Acid drips and fumes reach the outside of a wafer-bench pump. Eight tie-rod ends, each with a nut and a stack of disc springs, need a cover that comes off by hand when the nuts are retightened.

With heights from the face that the washer sits on:
- Washer: 16 mm across, up to 1.6 mm.
- Disc springs: 18 mm across, up to 14.2 mm.
- Nut: M8, 13 mm across flats, up to 21 mm.
- Rod: M8, ends at 29 mm on a new pump, threaded over its last 18 mm. The springs follow up to 2 mm of creep in the pump's PTFE, half of it at each end, so springs, nut and rod end stand up to 1 mm higher until the nuts are retightened. If the nut at one end then takes all of it up, the rod ends there at 31 mm.
- At four of the places the seat is a round spot face, 23.6 mm across and 1 mm deep, and the cover has to reach its floor.
- At two of the other places the plate's corner is cut off, 10.6 mm from the rod's axis.
- The cover carries no load and must not press on nut or springs.
- At 300 pumps a year, 2,400 are needed.

At 2,400 a year a mould pays, and HDPE stands the acids. The cap is a cup that screws on the spare thread past the nut, so it needs no fastener of its own.

It is 23 mm across at the rim, which enters the 23.6 mm spot face with 0.3 mm to spare all round. The wall is 1.8 mm. At the top of the springs that leaves 18.9 mm inside, round their 18 mm. At the two cut corners the rim hangs 0.9 mm over the edge, but the inner half of the wall still meets the plate.

A boss hangs from the roof with an M8 thread from 23 to 32.2 mm. On a new pump it stops 2 mm above the nut, and the rod fills 6 mm of the thread and ends 3.2 mm below the roof, so the rim reaches its seat first and closes the cap. As the springs follow the creep, the rod carries the cap up to 1 mm off its seat, and drips and fumes can get in until it is screwed down again. The nut then stands at up to 22 mm, and the boss clears it by 1 mm; a boss from 22 mm would have no room above it. The cap is 34 mm long, so its roof clears a rod that has come out to 31 mm by 1.2 mm. In a 32 mm cap that rod would meet the roof while the rim was still 0.8 mm off its seat. The caps will have to be screwed down again as the PTFE creeps.

Roof, side and boss are all close to 1.8 mm thick, so they cool evenly. The boss is as thick as the roof that it hangs from, so a faint ring may sink in on top; it does no harm. Side and boss have 1° of draft. The top edge is rounded at 6 mm, and drips run off it.

The part in build123d (millimetres):

```python
"""Nut cap."""

from math import radians, tan
from build123d import *

DRAFT = 1
ROD_M = 8
CAP_D, CAP_L, CAP_R = 23, 34, 6
CAP_WALL, CAP_BOSS_Z = 1.8, 23
UP = (Align.CENTER, Align.CENTER, Align.MIN)
CUT = Mode.SUBTRACT
SLOPE = tan(radians(DRAFT))


def disc(d, z0, z1, mode=Mode.ADD):
    with Locations((0, 0, z0)):
        Cylinder(d / 2, z1 - z0, align=UP, mode=mode)


def bore(d, z0, z1):
    disc(d, z0, z1, CUT)


roof = CAP_L - CAP_WALL
with BuildPart() as cap:
    Cone(CAP_D / 2, CAP_D / 2 - CAP_L * SLOPE, CAP_L, align=UP)
    fillet(cap.edges().sort_by(Axis.Z)[-1], CAP_R)
    offset(amount=-CAP_WALL, openings=cap.faces().sort_by(Axis.Z)[0])
    with BuildSketch(Plane.XY.offset(roof + 0.5)):
        Circle(ROD_M / 2 + CAP_WALL)
    extrude(amount=CAP_BOSS_Z - roof - 0.5, taper=DRAFT)
    fillet(cap.new_edges, CAP_WALL / 3)
    bore(ROD_M, 0, roof)

result = cap.part
```
